Please design the lower half of a toy kitten's front body. Millimetres: x left of centre, y behind the front axle, z above the floor.

- Chest: joins at z 18.5, 27.8 wide.
- Three LR44 cells (11.6 × 5.4) end to end along x, at y 5, z 17.7, loaded from below. A sprung contact, 4 wide, presses on each end; it is soldered to the board and has wings 7 wide at z 23.8 to 25.6.
- Cell door below, held in front by two toes, 4 wide, at x −0.8 and 5.7, z 12.6 to 13.6, which reach forward to y −2, and behind by an M1.6 screw at (−5, 14.4). A washer, 3 × 0.4, lies on the door at z 13.6 and keeps the screw captive.
- Board: underside at z 25.9. Screws at (−6, 1.8) and (6, 8.2) pass up through it into the chest.
- Waist pin: steel, 2 across, at y 15.5, from z 11.6 up. It takes 10 N sideways; the chest steadies its top. The rear body's eye, 4.6 across, turns on it from z 15.3 to 25.7, and its web runs out to the back.
- Link ball: 2.8 across, at (−7.6, 15.5, 21.6), must not drop.
- Slide switch: 6.7 × 1.5 × 2.8, at (6.2, 13.1), worked from below.

Children drop it off tables. We need 200,000 a year.

The cells set the layout, so I start with a bay 12 mm across, open downward, inside a 1.4 mm skin. It is one ABS injection moulding; bay, wells and posts all draw along z.

The chest screws go up through wells in the bay's roof, so the cells hide their heads. The same posts carry the board.

In a fall the cells would crush the contacts. Ribs beside each contact stand about 17 mm apart, against 16.2 mm of cells, and stop them after 0.4 mm. Each contact gets a wedge-shaped slot for its wings, which keeps load off its solder joint.

The door's screw pulls its threaded insert downward, so the insert sits on a 1 mm floor and can't be drawn out. The waist pin presses into a 1.975 mm bore, 3.65 mm deep. A rib ends 0.05 mm under the link's ball. The switch drops into a cradle over a slot in the floor.

CAD program (CadQuery, mm):

```python
"""Belly."""

import math
import cadquery as cq

SIDES = (1, -1)
WALL, RIB, DRAFT, BORE_DRAFT = 1.4, 1.0, 1.2, 0.8
LIP = 0.5
LIP_INSET = 0.73
CLEAR_D = 1.9
WELL_D, WELL_BOSS_D = 3.5, 5.3  # wells for the screw heads
LEAD_IN = 0.3
PLAY = 0.1
PIN_GRIP = 0.025
CHEST_SEAM, CHEST_BACK = 18.5, 18.3
BELLY_ROWS = [(CHEST_SEAM, 13.9, -8.4, 24, 4, 4.6, 3.6), (13.2, 13.75, -8, 23.7, 4, 3.9, 3.4), (10.8, 12.2, -2.4, 23.3, 6.3, 3.3, 4.4), (10.2, 9.2, 3, 22.6, 10, 3, 5)]
BELLY_Z = BELLY_ROWS[-1][0]
FLANK_AT, FLANK_R = (24.6, 21.7), 14.7  # the scoop behind each shoulder
CELL_Y = 5
CELL_Z = 17.7
BAY_R, BAY_HALF, BAY_WALL = 6, 9.4, 1.2
CELL_STOP_X, CELL_STOP_HALF, CELL_STOP_Z = 8.55, 3.15, 13.2  # ribs beside the contacts, at their lower end
DOOR_SCREW = (-5, 14.4)
DOOR_TOP = 13.6
DOOR_FLARE = 15
TOES = (-0.8, 5.7)
TOE_WIDTH = 4
KEEPER_D = 3
KEEPER_T = 0.4
NUT_D, NUT_L, NUT_BOSS_D, NUT_Z = 2.6, 2.5, 5, DOOR_TOP + KEEPER_T + 0.2 + RIB  # M1.6 heat-set insert
CONTACT_T = 0.15
CONTACT_W = 4
WING_W = 7
WING_LOW = 23.8
WING_FLARE = 0.15
TOWER, TOWER_TOP, CONTACT_WINDOW_X, CONTACT_POCKET_Z = (2.4, 9.2), 25.7, 7.8, 12.4
CONTACT_X = BAY_HALF - CONTACT_T / 2
BOARD_Z = 25.9
BODY_SCREWS = [(-6, 1.8), (6, 8.2)]
SWITCH_SIZE, SWITCH_AT, SWITCH_THROW = (6.7, 1.5, 2.8), (6.2, 13.1, 11.4), 1.5
WAIST_Y = 15.5
WAIST_PIN_D = 2
WAIST_PIN_Z = 11.6
WAIST_LOW = 15.3
WAIST_HIGH = 25.7
WAIST_R = 2.3
SWAY_ARM = 7.6
BALL_D = 2.8
HIP_Z = 20.8
THROW = 0.8
CRANK_Z = HIP_Z + THROW
BALL_AT = (-SWAY_ARM, WAIST_Y, CRANK_Z)


def slab(x0, x1, y0, y1, z0, z1):
    return cq.Workplane("XY", origin=(x0, y0, z0)).box(x1 - x0, y1 - y0, z1 - z0, centered=False)


def post(start, end, d):
    """A round boss or core pin, d across at its end and wider toward its start."""
    way = cq.Vector(*end) - cq.Vector(*start)
    grown = way.Length * math.tan(math.radians(DRAFT))
    return cq.Solid.makeCone(d / 2 + grown, d / 2, way.Length, cq.Vector(*start), way)


def flared(x, y, z0, z1, width, height, draft=BORE_DRAFT):
    """A rectangular block, width by height at z0 and wider toward z1."""
    grown = 2 * abs(z1 - z0) * math.tan(math.radians(draft))
    return (
        cq.Workplane("XY", origin=(x, y, z0))
        .rect(width, height)
        .workplane(offset=z1 - z0)
        .rect(width + grown, height + grown)
        .loft(ruled=True)
    )


def bore(mouth, depth, d):
    """A straight hole downward with a lead-in at its mouth."""
    return (
        cq.Workplane("XZ", origin=mouth)
        .polyline([(0, 0), (d / 2 + LEAD_IN / 2, 0), (d / 2, -LEAD_IN), (d / 2, -depth), (0, -depth)])
        .close()
        .revolve(360, (0, 0, 0), (0, 1, 0))
    )


def oval(depth, half, low, high, mid, n_low, n_high):
    """A full oval, widest at mid; it closes just past its high end."""
    points = []
    for k in range(17, 49):
        c, s = math.sin(k * math.pi / 16), -math.cos(k * math.pi / 16)
        n, reach = (n_high, high - mid) if s > 0 else (n_low, mid - low)
        r = (abs(c) ** n + abs(s) ** n) ** (-1 / n)
        points.append(cq.Vector(half * r * c, mid + reach * r * s, depth))
    return cq.Wire.assembleEdges([cq.Edge.makeSpline(points, periodic=True, parameters=list(range(33)))])


def bezier(handles, steps=12):
    """Rows at even steps of the smooth curve that these rows pull."""
    n = len(handles) - 1
    weights = [[math.comb(n, k) * (i / steps) ** k * (1 - i / steps) ** (n - k) for k in range(n + 1)] for i in range(steps + 1)]
    return [[sum(w * v for w, v in zip(row, column)) for column in zip(*handles)] for row in weights]


def pulled(rows, inset=0):
    """Sections of a half body from its seam down to its closed end. With an inset they give the room inside, which runs on past the seam."""
    handles = []
    for k, (depth, half, low, high, *rest) in enumerate(rows):
        a, b = rows[max(k - 1, 0)], rows[min(k + 1, len(rows) - 1)]
        tilt = math.atan2(a[1] - b[1] + max(b[2] - a[2], a[3] - b[3]), 2 * abs(b[0] - a[0]))
        side = inset * (math.cos(tilt) if k > 1 else 1)
        handles.append((depth + (inset * math.sin(tilt) if k else 1.2 * bool(inset)), half - side, low + side, high - side, *rest))
    return bezier(handles)


def flanks(inset):
    """What the scoops and the back take off the belly, drafted from the seam."""
    near, far, lean = CHEST_SEAM + 2, CHEST_SEAM - 22, math.tan(math.radians(DRAFT))
    scoops = [post((s * FLANK_AT[0], FLANK_AT[1], far), (s * FLANK_AT[0], FLANK_AT[1], near), 2 * (FLANK_R + inset - 2 * lean)) for s in SIDES]
    side = [(CHEST_BACK - inset + 2 * lean, near), (CHEST_BACK - inset - 22 * lean, far), (40, far), (40, near)]
    return [cq.Workplane("YZ", origin=(-20, 0, 0)).polyline(side).close().extrude(40), *scoops]


def front_form(inset=0):
    """The belly."""
    form = cq.Workplane(obj=cq.Solid.makeLoft([oval(*row) for row in pulled(BELLY_ROWS, inset)]))
    for tool in flanks(inset):
        form = form.cut(tool)
    return form


def front_rim(inset):
    _, half, front, back, *rest = BELLY_ROWS[0]
    outline = oval(CHEST_SEAM, half - inset, front + inset, back - inset, *rest)
    scoops = (
        cq.Workplane("XY", origin=(0, 0, CHEST_SEAM))
        .pushPoints([(s * FLANK_AT[0], FLANK_AT[1]) for s in SIDES])
        .circle(FLANK_R + inset)
        .extrude(LIP)
    )
    return (
        cq.Workplane(obj=cq.Solid.extrudeLinear(outline, [], cq.Vector(0, 0, LIP)))
        .cut(scoops)
        .cut(slab(-20, 20, CHEST_BACK - inset, CHEST_BACK - inset + 20, CHEST_SEAM, CHEST_SEAM + LIP))
    )


def waist_window():
    return slab(-WAIST_R - 0.1, WAIST_R + 0.1, WAIST_Y, 20, WAIST_LOW - 0.05, WAIST_HIGH + 0.15)


def bay_form(grow=0):
    """The room for three LR44 in a row, open downward, and grown."""
    r = BAY_R + grow
    ends = (
        cq.Workplane("XY", origin=(0, CELL_Y, CELL_Z - 12))
        .rect(2 * (BAY_HALF + grow + 0.26), 30)
        .extrude(22, taper=BORE_DRAFT)
    )
    return (
        cq.Workplane("YZ", origin=(0, CELL_Y, CELL_Z))
        .moveTo(r, 0)
        .threePointArc((0, r), (-r, 0))
        .lineTo(-r - 0.17, -12)
        .lineTo(r + 0.17, -12)
        .close()
        .extrude(15, both=True)
        .intersect(ends)
    )


def door_tab(grow, top):
    """The tab for the door's screw; it widens toward its root."""
    r, flare = WELL_BOSS_D / 2 + grow, math.radians(DOOR_FLARE)
    x0, y0 = r * math.cos(flare), r * math.sin(flare)
    x1, y1 = x0 + 7 * math.sin(flare), y0 - 7 * math.cos(flare)
    return (
        cq.Workplane("XY", origin=(*DOOR_SCREW, 8))
        .moveTo(x0, y0)
        .threePointArc((0, r), (-x0, y0))
        .lineTo(-x1, y1)
        .lineTo(x1, y1)
        .close()
        .extrude(top - 8, taper=DRAFT)
    )


def toe_slots():
    z = DOOR_TOP - RIB - PLAY
    return [flared(x, CELL_Y - BAY_R + 0.55, z, z + 12, TOE_WIDTH + 0.3, 3.7) for x in TOES]


def contact_pockets():
    """A slot down each end of the bay: the leaf passes in from above, and its lead-in lies behind the wall's face."""
    return [flared(s * (CONTACT_WINDOW_X + 1.6), CELL_Y, CONTACT_POCKET_Z, BOARD_Z + 0.5, 3.2, CONTACT_W + 0.2, BORE_DRAFT / 1.5) for s in SIDES]


def cell_stops():
    """A pad on each end of the bay, which the contact's slot parts into two ribs. In a fall the cells land on them, and the leaf stays elastic."""
    room = bay_form(BAY_WALL / 2)
    return [
        flared(s * (CELL_STOP_X + BAY_WALL / 2), CELL_Y, CELL_STOP_Z, CELL_Z + BAY_R, BAY_WALL, 2 * CELL_STOP_HALF)
        .faces("<Z")
        .edges("<X" if s > 0 else ">X")
        .chamfer(BAY_WALL - PLAY)
        .intersect(room)
        for s in SIDES
    ]


def body_wells():
    return [post((x, y, CELL_Z), (x, y, BOARD_Z - RIB), WELL_D) for x, y in BODY_SCREWS]


def rounded(z, x0, x1, y0, y1, corner):
    """A rounded rectangle at z."""
    return cq.Sketch().rect(x1 - x0, y1 - y0).vertices().fillet(corner).moved(cq.Location(cq.Vector((x0 + x1) / 2, (y0 + y1) / 2, z)))


(sx, sy, sz), ball_low = SWITCH_AT, BALL_AT[2] - (BALL_D + PLAY) / 2

inside = (
    bay_form(BAY_WALL)
    .union(door_tab(1.3, NUT_Z))
    .union(cq.Workplane(obj=post((*DOOR_SCREW, DOOR_TOP), (*DOOR_SCREW, NUT_Z + NUT_L), NUT_BOSS_D)))
)
for s in SIDES:  # towers for the contacts' wings
    inside = inside.union(flared(s * CONTACT_X, CELL_Y, TOWER_TOP, CELL_Z + 2, *TOWER))
inside = inside.union(cq.Workplane(obj=post((0, WAIST_Y, 8), (0, WAIST_Y, WAIST_LOW - 0.05), 4)))
cradle = (  # cradle for the switch
    cq.Workplane("XY")
    .placeSketch(rounded(8, 1, 12, sy - 2, sy + 2.1, 0.5), rounded(sz + 2.2, 1.2, 12, sy - 2, sy + 1.95, 0.5))
    .loft(ruled=True)
)
inside = inside.union(cradle)
for x, y in BODY_SCREWS:
    inside = inside.union(cq.Workplane(obj=post((x, y, CELL_Z + 3), (x, y, BOARD_Z), WELL_BOSS_D)))
inside = inside.intersect(front_form(WALL / 2).union(slab(-11.5, 11.5, -3, 13, CHEST_SEAM - 3, 30)))

belly = front_form().union(front_rim(LIP_INSET)).cut(front_form(WALL)).union(inside)
# rib under the sway link's ball
belly = belly.union(flared(-SWAY_ARM, WAIST_Y + 0.6, ball_low, BELLY_Z + RIB, RIB + 0.1, BALL_D))
for tool in [bay_form(), door_tab(0.2, DOOR_TOP), *body_wells()]:
    belly = belly.cut(tool)
belly = belly.cut(cq.Workplane("XY", origin=(0, 0, BOARD_Z)).pushPoints(BODY_SCREWS).circle(CLEAR_D / 2).extrude(-2))
for stop in cell_stops():
    belly = belly.union(stop)
for tool in [*contact_pockets(), *toe_slots()]:
    belly = belly.cut(tool)

# wedge slots: each contact's wings bear outward at the foot and inward at the top, so that its solder carries no load
inner = BAY_HALF - CONTACT_T - 0.01
wedge = [(inner, WING_LOW), (BAY_HALF, WING_LOW), (BAY_HALF + WING_FLARE, TOWER_TOP), (inner, TOWER_TOP)]
for s in SIDES:
    belly = belly.cut(
        cq.Workplane("XZ", origin=(0, CELL_Y, 0))
        .polyline([(s * x, z) for x, z in wedge])
        .close()
        .extrude(WING_W / 2 - PIN_GRIP, both=True)
    )

belly = belly.cut(bore((*DOOR_SCREW, NUT_Z + NUT_L), NUT_L, NUT_D))  # seat for an M1.6 heat-set insert
door_hole = cq.Workplane("XY", origin=(*DOOR_SCREW, DOOR_TOP - 1))
belly = belly.cut(door_hole.circle((KEEPER_D + 0.3) / 2).extrude(NUT_Z - RIB - DOOR_TOP + 1))
door_hole = cq.Workplane("XY", origin=(*DOOR_SCREW, DOOR_TOP - 1))
belly = belly.cut(door_hole.circle(1.8 / 2).extrude(NUT_Z + 1 - DOOR_TOP + 1))
belly = (
    belly.cut(flared(sx, sy, sz, sz + 2.5, SWITCH_SIZE[0] + PLAY, SWITCH_SIZE[1] + PLAY))
    .cut(cq.Workplane("XY", origin=SWITCH_AT).rect(SWITCH_THROW + 1.8, 1.2).extrude(-3))
    .cut(waist_window())
    .cut(bore((0, WAIST_Y, WAIST_LOW - 0.05), WAIST_LOW - 0.05 - WAIST_PIN_Z, WAIST_PIN_D - PIN_GRIP))
)

result = belly
```
